Behind a drone's tail fin, a control surface 132.5 mm long must swing 25° each way, driven by a servo that can pull 20 N through a 1.2 mm rod. Distances run along the hinge line from the fin's root: the fin's hinge lugs, 4.4 mm round and 6 mm wide, are centred at 9 and 123.5 mm and take 1.5 × 16 mm steel pins pushed in from both ends, while the rod's bent end sits at 41 mm, 10 mm above the hinge line. The fin ends 2.5 mm ahead of that line in an edge 4.4 mm thick; air load in an 80 km/h cruise is about 1 N, play must stay small, and 100 of this hand are made a year.

The surface and its horn are one printed PA12 piece, so no glued joint lies between rod and flap.

The nose is round about the hinge line with a 2.2 mm radius. It keeps the same 0.3 mm gap to the fin at every angle. From there the section tapers to a 1 mm trailing edge. The chord behind the hinge is 18 mm at the root and 27 mm at the tip.

Two notches, 6.6 mm wide, clear the lugs. The pins are glued into 1.6 mm bores and turn in the fin.

The horn is 2 mm thick, with its hole 10 mm from the hinge line. Its foot is 11 mm long in the direction of pull, so 20 N at 9 mm gives only 180 / 40 = 4.5 MPa there. The rod's hole is drilled to 1.25 mm after printing, since a printed hole would be too loose: 0.05 mm there is 0.3° at the flap. Two 2.2 mm holes pass through the blade.

The model, in build123d:

```python
"""Left flap. Drawn about its hinge line."""

from build123d import *

GLUE = 0.1
PLAY = 0.3  # round printed pieces
FIN_SPAN = 132.5
HINGE_R = 2.2
FLAP_CHORD = (18, 27)
HINGE_LUGS, HINGE_LUG, HINGE_PIN, HINGE_PIN_L = (9, 123.5), 6, 1.5, 16
TAIL_SERVO_AT = (39, 48)
HORN = 10
HORN_T = 2
ROD_D = 1.2
LINKAGE_PLAY = 0.05  # hinge lugs and horn are drilled after printing; with the servo's arm, 0.9 degrees at the flap


def slab(x=(-600, 600), y=(-200, 700), z=(-100, 300)):
    """A block between the given limits."""
    return Solid.make_box(x[1] - x[0], y[1] - y[0], z[1] - z[0], Plane((x[0], y[0], z[0])))


def rod(d, start, way, length):
    return Solid.make_cylinder(d / 2, length, Plane(start, z_dir=way))


HORN_S = TAIL_SERVO_AT[0] + 1 + HORN_T / 2  # where the servo's arm and the flap's horn stand along the span

sections = []
for s, chord in zip((0, FIN_SPAN), FLAP_CHORD):
    corners = [(s, 0, HINGE_R), (s, chord, 0.5), (s, chord, -0.5), (s, 0, -HINGE_R)]
    sections.append(Wire([*(Edge.make_line(a, b) for a, b in zip(corners, corners[1:])), Edge.make_three_point_arc(corners[-1], (s, -HINGE_R, 0), corners[0])]))
with BuildPart() as flap:
    add(Solid.make_loft(sections, ruled=True))
    add([slab((s - HINGE_LUG / 2 - PLAY, s + HINGE_LUG / 2 + PLAY), (-5, HINGE_R + 0.5)) for s in HINGE_LUGS], mode=Mode.SUBTRACT)
    add([rod(HINGE_PIN + GLUE, (s, 0, 0), (way, 0, 0), HINGE_PIN_L + 0.5) for s, way in ((0, 1), (FIN_SPAN, -1))], mode=Mode.SUBTRACT)
    with BuildSketch(Plane.YZ.offset(HORN_S)):
        Polygon((0, 1), (11, 1), (1.7, HORN + 1.1), (-1.5, HORN - 1), align=None)
        with Locations((0, HORN)):
            Circle(2)
            Circle((ROD_D + LINKAGE_PLAY) / 2, mode=Mode.SUBTRACT)
    extrude(amount=HORN_T / 2, both=True)
    with Locations((HINGE_LUGS[1], 7.5), (30, 7)):
        Cylinder(1.1, 10, mode=Mode.SUBTRACT)

result = flap.part
```
